Design the intermediate shaft that links two gear stages in a greased barrier-gate drive. It runs at 341 rpm both ways and passes on up to 4.2 N m.

Measured from the outer face of its first bearing, the two 7 x 19 x 6 mm ball bearings lie at 0 to 6 and 40.5 to 46.5 mm. A wheel with a 9 mm bore and a 3 mm keyway sits from 27 to 37 mm and drives the shaft. The shaft in turn drives a 70-tooth wheel at 70:13, with its axis 34.37 mm away and its teeth from 10.7 to 20.2 mm. That wheel has a normal module of 0.8, a profile shift of -0.4 module and a right-hand helix of 15 degrees. The yearly need is 10,000.

A ratio of 70:13 gives a 13-tooth pinion, and a right-hand wheel needs a left-hand one. It is only 12.8 mm across, so I cut it in one piece with the shaft. 16MnCr5 is turned from bar, hobbed and case-hardened, and the seats are then ground.

The teeth run from 10 to 27 mm, beyond the mating wheel, so that their end forms the shoulder for the driving wheel. Their roots are 9.4 mm across, above the 9 mm shaft on either side, and the hob runs out freely.

The driving wheel's seat is 9.02 mm for a press fit, with a keyseat 1.8 mm deep and a retaining-ring groove behind the hub. Even the 7.2 mm circle left beside the keyseat sees only 16 x 4,200 / (π x 7.2³) = 57 MPa of shear. The 7 mm journals end in shoulders that locate the bearings' inner rings.

The model, in CadQuery:

```python
"""First layshaft, along Z. The outer face of its first bearing lies at Z = -15, and the second bearing lies toward +Z."""

import math
import cadquery as cq

LEAD_IN = 0.4
MODULE, PINION_TEETH = 0.8, 13
HELIX, SHIFT, PRESSURE_ANGLE, BACKLASH = -15, 0.4, 20, 0.05  # of the pinion
TIP_CUT = 0.1
PINION_Z = (-5, 12)
HUB_Z = (12, 22)
WHEEL_BORE, PRESS = 9, 0.02
KEY = (3, 3, 8, 1.8)  # DIN 6885 A: width, height, length, depth in the shaft
RING = (8.6, 1)  # DIN 471: groove, thickness
GROOVE_PLAY = 0.1
B607 = (7, 19, 6)
FIRST_BEARING_Z = (-15, 25.5)
JOURNAL_PRESS = 0.004


def level(z):
    return cq.Workplane("XY", origin=(0, 0, z))


def polar(radius, angle):
    return radius * math.cos(math.radians(angle)), radius * math.sin(math.radians(angle))


def cylinder(d, z0, z1):
    return level(z0).circle(d / 2).extrude(z1 - z0)


def toothed():
    """The toothed length of the pinion, with involute flanks and round roots. At Z = 0 a tooth gap would lie on +X."""
    z0, z1 = PINION_Z
    pitch = MODULE / math.cos(math.radians(HELIX)) * PINION_TEETH / 2
    tip = pitch + MODULE * (1 - TIP_CUT + SHIFT)
    # Degrees that the teeth turn for each millimetre of height; a right hand is positive.
    twist = math.degrees(math.tan(math.radians(HELIX)) / pitch)
    slope = math.tan(math.radians(PRESSURE_ANGLE))
    across = math.atan(slope / math.cos(math.radians(HELIX)))
    base, root = pitch * math.cos(across), pitch - (1.25 - SHIFT) * MODULE
    foot = root + 0.2 * MODULE

    def half_gap(r):
        roll = math.acos(min(base / r, 1))
        at_pitch = (math.pi / 2 - 2 * SHIFT * slope) / PINION_TEETH + BACKLASH / (2 * pitch)
        return math.degrees(at_pitch + math.tan(roll) - roll - math.tan(across) + across)

    radii, step = [foot + (tip - foot) * k / 5 for k in range(6)], 360 / PINION_TEETH
    start = z0 * twist
    outline = level(z0).moveTo(*polar(tip, start - half_gap(tip)))
    for k in range(PINION_TEETH):
        gap = start + k * step
        falling, rising = [[polar(r, gap + side * half_gap(r)) for r in radii] for side in (-1, 1)]
        outline = (
            outline.spline(falling[-2::-1], includeCurrent=True)
            .threePointArc(polar(root, gap), rising[0])
            .spline(rising[1:], includeCurrent=True)
            .threePointArc(polar(tip, gap + step / 2), polar(tip, gap + step - half_gap(tip)))
        )
    return outline.close().twistExtrude(z1 - z0, (z1 - z0) * twist)


def keyseat():
    """The key's space, from the middle of the keyseat's floor outward along +X."""
    width, height, length, depth = KEY
    floor = cq.Plane(origin=(WHEEL_BORE / 2 - depth, 0, sum(HUB_Z) / 2), xDir=(0, 0, 1), normal=(1, 0, 0))
    return cq.Workplane(floor).slot2D(length, width).extrude(height)


def ring_groove():
    """The retaining ring's groove; its play lies on the side away from the wheel."""
    return level(HUB_Z[1]).circle(WHEEL_BORE / 2 + 0.5).circle(RING[0] / 2).extrude(RING[1] + GROOVE_PLAY)


journal_d = B607[0] + JOURNAL_PRESS
first_end = FIRST_BEARING_Z[0] + B607[2]
second_end = FIRST_BEARING_Z[1] + B607[2]

first_journal = cylinder(journal_d, FIRST_BEARING_Z[0], first_end).faces("<Z").chamfer(LEAD_IN)
shoulder = cylinder(WHEEL_BORE, first_end, PINION_Z[0]).faces("<Z").chamfer(0.2)
wheel_seat = (
    cylinder(WHEEL_BORE + PRESS, PINION_Z[1], FIRST_BEARING_Z[1])
    .faces(">Z")
    .chamfer(0.3)
    .cut(ring_groove())
    .cut(keyseat())
)
second_journal = cylinder(journal_d, FIRST_BEARING_Z[1], second_end).faces(">Z").chamfer(LEAD_IN)

result = toothed().union(shoulder).union(first_journal).union(wheel_seat).union(second_journal)
```
